**Background.** On a robot carriage, a switch cam has to hang beyond the track motor, where the carriage has no plate. A steel striker bar beside the motor is the nearest support.

**Requirements**, from the striker's root, x along the striker, y positive away from the motor:

- Two M6 threads in the striker's top at x = 85 and 125, y = 0. The striker is 35 mm wide. The carriage's plate, 24 mm thick, lies on it as far as x = 65.
- The cam weighs 0.7 kg. Two M6 screws from below hold it at x = 312, y = −95 and −110. Its mounting face must be level with the striker's top.
- The motor rises through that level between x = 15 and 195. Its body comes to y = −61, and its rear cap, between x = 52 and 158, to y = −21.
- The part comes off each time the drive is taken out, with the screws reached from above.
- 200 a year.

The cam's face must be level with the striker's top, so a flat plate lying on the striker puts it at the right height without a bend. I laser-cut it from 8 mm mild steel.

The outline follows the obstacle. It starts 7 mm clear of the carriage's plate and runs 31 mm wide along the striker, inside its 35 mm, until it has passed the motor's rear cap. Then it slants across to the cam. Level with the end of the motor's body, the slanted edge is about 30 mm away from it. The arm widens to 56 mm at the far end, where it carries the cam's two screws.

Those two holes are tapped M6 through the 8 mm, so the cam is screwed on from below without nuts. The two holes over the striker are plain 6.6 mm, and two screws from above free the bar with its cam. Corners are rounded to 6 mm, and the plate is powder-coated.

The part in OpenSCAD (millimetres):

```openscad
// Cam bar.

$fn = 96;

CLEAR_M6 = 6.6;
BEAM_W = 200;
BEAM_Y = 298;
BEAM_IN = BEAM_Y - BEAM_W / 2;
STROKE = 3700;
STROKE_MID = -130;
OVERRUN = 50;
CRUSH = 15;
BUFFER_Y = 246;
ABSORBER_STROKE = 75;
STRIKER_W = 35;
STRIKER_ROOT = 305;
SWITCH_X = 2452;
CAM_FLAT = OVERRUN + ABSORBER_STROKE + CRUSH;

SWITCH_Y = BEAM_IN - 20;
CAM_X = SWITCH_X - STROKE / 2 - CAM_FLAT / 2 - 7 - STROKE_MID;
CAM_SLOTS = [for (y = [-42, -27]) [-38, y]];
CAM_SCREWS = [for (p = CAM_SLOTS) [CAM_X, SWITCH_Y] + p];
CAM_BAR_T = 8;
CAM_BAR_SCREWS = [for (x = [-20, 20]) [105 + x, 0]];
CAM_BAR_HOLES = [for (p = CAM_SCREWS) p - [STRIKER_ROOT, BUFFER_Y]];
CAM_SCREW_D = 6;
CORNER_R = 6;
eps = 0.01;

// Rounds the outer corners, then the inner ones.
module rounded(r) {
    offset(r = -r) offset(delta = r)
        offset(r = r) offset(delta = -r)
            children();
}

module cam_bar_blank() {
    x = CAM_BAR_HOLES[0][0];
    y = CAM_BAR_HOLES[0][1];
    half = STRIKER_W / 2 - 2;

    linear_extrude(CAM_BAR_T)
        difference() {
            rounded(CORNER_R)
                polygon([
                    [72, half],
                    [72, -half],
                    [190, -half],
                    [x - 40, y - 12],
                    [x + 16, y - 12],
                    [x + 16, y + 36],
                    [215, half]
                ]);
            for (p = CAM_BAR_SCREWS)
                translate(p) circle(d = CLEAR_M6);
        }
}

difference() {
    cam_bar_blank();

    // cam screws
    for (p = CAM_BAR_HOLES)
        translate([p[0], p[1], -eps])
            cylinder(d = CAM_SCREW_D, h = CAM_BAR_T + 2 * eps);
}
```
